The wound ring of a 200 V servo motor must be enclosed, insulated and helped to shed 40 W before it goes into its housing. Datum: axis, z = 0 at mid-stack.

- Steel ring: z ±13, 56.1 outside, 30 bore; its bore and its back stay bare.
- Coil ends reach z +18.9. Wiring and solder pins reach -21.1.
- Housing bore: 55 behind the steel; 53 in front, from z +14, narrowing to 52.3 at z +20.2.
- A bearing boss, 34.5 across, comes down to z +18.9.
- The 29 mm rotor enters from behind. Its 49 mm ring stops at z -25.7.
- A plug, 12.4 × 3.8 with the two corners toward the steel cut by 0.9, comes in along the radius at +Y, z -21.7. It stops 22.2 from the axis, on three 1 mm pins at 4.14 pitch.
- A housing pin, 2 wide, its tip 27 from the axis, slides along the +X side from behind.
- 50,000 a year.

A thermoset flows round fine wire and doesn't soften when the winding is hot. Bakelite is transfer moulded straight on the wound ring; the tool closes on the bare steel, and a mandrel fills the bore.

In front the resin ends at z 20.2, 1.3 over the coil ends. Inside 36.6 mm it steps down to 18.5 and so clears the bearing boss. Behind, it ends at -22.1, 1 mm past the solder pins. Diameters of 52.2 in front and 54.4 behind clear the housing's bores by 0.3 mm or more. The bore narrows to 29.8 behind the steel, since the mandrel is drafted, and the rotor still passes.

A side core forms the plug's socket round the three pins, 12.6 × 4, with the same two cut corners as a key. Its lower wall is 1.25 thick and stays 0.75 from the rotor's ring. A groove at +X lets the housing pin by. Drafts are 0.6 to 2°.

CAD program (CadQuery, mm):

```python
"""Potting. Moulded round the wound ring before that goes into the frame: both coil ends, the slots' mouths, and a socket round the phase pins.
z = 0 is the middle of the stack."""

import math
import cadquery as cq

FLANGE = 60
MOULD_DRAFT = 1
SLIGHT_DRAFT = 0.6
TEETH, SHEETS, SHEET_T = 12, 52, 0.5
STATOR_D, STATOR_BORE, STACK_Z = 56, 30, 54
YOKE_X = 24.2
TIP_W, TIP_X = 6.2, 15.6
DOWEL_D = 2
DOWEL_L = 3
DOWEL_PLAY = 0.1
LINER_T = 0.2
LINER_GAP = 0.05
SLOT_GAP = 0.25
CHEEK_FACE, CHEEK_OUT = 17.05, 25.1  # the inner cheek ends at the first, the outer one lies on the yoke
MOUTH_X = 16.2
MOUTH_W = 6.45
CHEEK_EDGE, CHEEK_BACK_W, CHEEK_CORNER = 24.9, 10.4, 2.2  # the outer cheek is as wide as the coil; its back and top are cut off at the corners
CHEEK_H = 5.9
PIN_CHEEK_H = 4.2
PIN_D = 0.8
PIN_L = 6.5
PIN_X = 16.2
PIN_Y = 2.1
PIN_DEPTH = 2.6
LINK_D = 51.6
LINK_T = 1.6
NOTCH_W, NOTCH_Y = 14.6, 21.6  # in the connection board, for the phase plug's socket
PHASE_PIN_D = 1
PHASE_Y = 20.3
PHASE_PITCH = 4.14
PHASE_Z, PHASE_PIN_OUT, PHASE_PIN_OVER = 45.3, 6.2, 0.3  # the phase pins' level legs point outward at PHASE_Z, which like STACK_Z counts from the motor's back
POT_FRONT_D, POT_FRONT, POT_REAR_D, POT_REAR, POT_DRAFT = 52.2, 7.2, 54.4, 9.1, 2  # resin beyond the stack's ends
POT_STEP_D, POT_STEP = 36.6, 5.5  # clears the front bearing's boss
WELL_W, WELL_H, WELL_KEY, WELL_FLOOR, WELL_WALL = 12.6, 4, 0.9, 22.2, 1.25  # the socket round the pins, moulded in the resin
WELL_BOSS_W, WELL_BOSS_Y = 15.4, 18.6
STACK_L = SHEETS * SHEET_T
STACK_MID = STACK_Z + STACK_L / 2
COIL_IN, COIL_OUT = CHEEK_FACE + LINER_T + LINER_GAP, YOKE_X - LINER_T - LINER_GAP
HALF_PITCH = math.tan(math.pi / TEETH)
CLOCK_W, CLOCK_X = DOWEL_D + DOWEL_PLAY, FLANGE / 2 - DOWEL_L - 1.5 * DOWEL_PLAY  # the dowel's groove
LINK_Z = STACK_Z - CHEEK_H - LINK_T


def polar(radius, angle):
    return radius * math.cos(math.radians(angle)), radius * math.sin(math.radians(angle))


def lean(height, angle):
    """How far a wall of that height leans at that angle."""
    return height * math.tan(math.radians(angle))


def downward(z):
    return cq.Workplane(cq.Plane(origin=(0, 0, z), xDir=(1, 0, 0), normal=(0, 0, -1)))


TOOTH_ANGLES = [360 / TEETH * k for k in range(TEETH)]
PINS = [polar(math.hypot(PIN_X, PIN_Y), a + side * math.degrees(math.atan2(PIN_Y, PIN_X))) for a in TOOTH_ANGLES for side in (-1, 1)]
PHASES = [(PHASE_PITCH * k, PHASE_Y) for k in (-1, 0, 1)]  # U, V, W
WELL = cq.Plane(origin=(0, WELL_FLOOR, PHASE_Z - STACK_MID), xDir=(-1, 0, 0), normal=(0, 1, 0))  # the floor of the phase plug's socket


def revolved(points):
    """The solid of revolution round z, from (radius, z)."""
    return cq.Workplane("XZ").polyline(points).close().revolve(360, (0, 0, 0), (0, 1, 0))


def well_outline(grow=0.0):
    """The section of the phase plug's socket; two cut corners key it."""
    x, y = WELL_W / 2 + grow, WELL_H / 2 + grow
    key = WELL_KEY + (2 - math.sqrt(2)) * grow
    return [(-x, -y), (x, -y), (x, y - key), (x - key, y), (key - x, y), (-x, y - key)]


def sector_edge(x, gap):
    """A point at x that stays the gap away from the tooth's boundary."""
    return x, x * HALF_PITCH - gap


def across(z, *points):
    """A shape that is symmetric about the tooth's middle line, from its upper corners."""
    outline = [(x, -y) for x, y in points] + list(reversed(points))
    return cq.Workplane("XY", origin=(0, 0, z)).polyline(outline).close()


OUTER_CHEEK = [sector_edge(YOKE_X, SLOT_GAP), (CHEEK_EDGE, sector_edge(YOKE_X, SLOT_GAP)[1]), (CHEEK_OUT, CHEEK_BACK_W / 2)]


def cheek_corners(height):
    """The two corners that are cut off an outer cheek which ends at -height."""
    edge = OUTER_CHEEK[0][1]
    corner = [(edge + 1, CHEEK_CORNER + 1 - height), (edge + 1, -height - 1), (edge - CHEEK_CORNER - 1, -height - 1)]
    return (
        cq.Workplane("YZ", origin=(YOKE_X, 0, 0))
        .polyline(corner).close()
        .polyline([(-y, z) for y, z in corner]).close()
        .extrude(2, both=True)
    )


def make_phase_pin():
    """z = 0 is the board's underside; the level leg points along y."""
    start, level = LINK_T + PHASE_PIN_OVER, PHASE_Z - LINK_Z
    wire = (
        cq.Workplane("YZ")
        .moveTo(0, start)
        .lineTo(0, level + PHASE_PIN_D)
        .tangentArcPoint((PHASE_PIN_D, level), relative=False)
        .lineTo(PHASE_PIN_OUT, level)
    )
    pin = cq.Workplane("XY", origin=(0, 0, start)).circle(PHASE_PIN_D / 2).sweep(wire)
    return pin.faces(">Y").edges().chamfer(0.3)


def mandrel(z):
    """The radius of the resin's bore, which widens toward the front. z = 0 is the middle of the stack."""
    return STATOR_BORE / 2 + lean(z + STACK_L / 2, SLIGHT_DRAFT)


def wound_stator():
    """The room that the wound ring, its board and its pins take in the mould. z = 0 is the middle of the stack.
    The resin also soaks the coils, fills the chinks round them and leaves a skin on the cheeks; that is not drawn.
    Nor is the 0.3 to 1 mm of resin round the front coil ends, thinnest at the cheeks' side edges, out to POT_FRONT_D; the mould must leave room for it"""
    end, board = STACK_L / 2, LINK_Z - STACK_MID
    mouth, low, high = [(TIP_X - 2, TIP_W / 2 - 0.4), (MOUTH_X, MOUTH_W / 2)], COIL_IN + 0.9, COIL_OUT - 2  # the coil's end rises between low and high
    tooth = (
        across(-end, *OUTER_CHEEK).extrude(-CHEEK_H)
        .cut(cheek_corners(end + CHEEK_H))
        .union(across(-end, (CHEEK_EDGE, 2), (CHEEK_OUT + 0.1, 2)).extrude(-1))  # the insulator's gate mark
        .union(across(0, *mouth, (low, MOUTH_W / 2), (YOKE_X, CHEEK_BACK_W / 2 + 0.3)).extrude(-end - CHEEK_H))
        .union(across(0, *mouth, sector_edge(MOUTH_X, 0), sector_edge(YOKE_X, 0)).extrude(end + PIN_CHEEK_H, both=True))
        .union(across(0, sector_edge(YOKE_X, 0), sector_edge(STATOR_D, 0)).extrude(end, both=True))
    )
    stator = tooth
    for angle in TOOTH_ANGLES[1:]:
        stator = stator.union(tooth.rotate((0, 0, 0), (0, 0, 1), angle))
    coil_ends = revolved([(low, end), (STATOR_D / 2, end), (STATOR_D / 2, end + CHEEK_H), (high, end + CHEEK_H), (low, end + PIN_CHEEK_H)])

    notch = (
        cq.Workplane("XY", origin=(0, NOTCH_Y + LINK_D / 2, board))
        .rect(NOTCH_W, LINK_D)
        .extrude(LINK_T)
        .edges("|Z")
        .fillet(1)
    )
    link = cq.Workplane("XY", origin=(0, 0, board)).circle(LINK_D / 2).extrude(LINK_T).cut(notch)
    pins = (
        cq.Workplane("XY", origin=(0, 0, board))
        .pushPoints(PINS)
        .circle(PIN_D / 2)
        .extrude(CHEEK_H + LINK_T + PIN_DEPTH - PIN_CHEEK_H - PIN_L)
    )
    stator = stator.union(coil_ends).union(link).union(pins)
    phase_pin = make_phase_pin()
    for x, y in PHASES:
        stator = stator.union(phase_pin.translate((x, y, board)))
    return stator


def well_room():
    """The phase plug's socket in the resin, out through its side."""
    return (
        cq.Workplane(WELL)
        .polyline(well_outline()).close()
        .workplane(offset=FLANGE / 2)
        .polyline(well_outline(lean(FLANGE / 2, SLIGHT_DRAFT))).close()
        .loft()
    )


end, front, rear = STACK_L / 2, POT_FRONT_D / 2, POT_REAR_D / 2
top, step, back, boss = end + POT_FRONT, end + POT_STEP, -end - POT_REAR, PHASE_Z - WELL_H / 2 - WELL_WALL - STACK_MID

well_boss = (
    downward(back)
    .center(0, -WELL_BOSS_Y - POT_REAR_D / 2)
    .placeSketch(cq.Sketch().rect(WELL_BOSS_W, POT_REAR_D).vertices().fillet(1))
    .extrude(back - boss, taper=POT_DRAFT)
    .intersect(revolved([(0, boss), (rear - lean(-end - boss, MOULD_DRAFT), boss), (rear, -end), (0, -end)]))
)
ring = (
    revolved([(mandrel(back), back), (rear - lean(POT_REAR, MOULD_DRAFT), back), (rear, -end), (front, -end), (front, end), (front - lean(POT_FRONT, POT_DRAFT), top),
              (POT_STEP_D / 2 + lean(top - step, POT_DRAFT), top), (POT_STEP_D / 2, step), (mandrel(step), step)])
    .faces(">Z")
    .edges(cq.selectors.RadiusNthSelector(-1))
    .fillet(0.5)
)

# it leads the frame's dowel into its groove
widening = 2 * lean(POT_REAR, POT_DRAFT)
groove = (
    downward(-end)
    .center(CLOCK_X + DOWEL_L / 2, 0)
    .rect(DOWEL_L, CLOCK_W)
    .workplane(offset=POT_REAR)
    .rect(DOWEL_L + widening, CLOCK_W + widening)
    .loft()
)

result = well_boss.union(ring).cut(groove).cut(well_room()).cut(wound_stator())
```
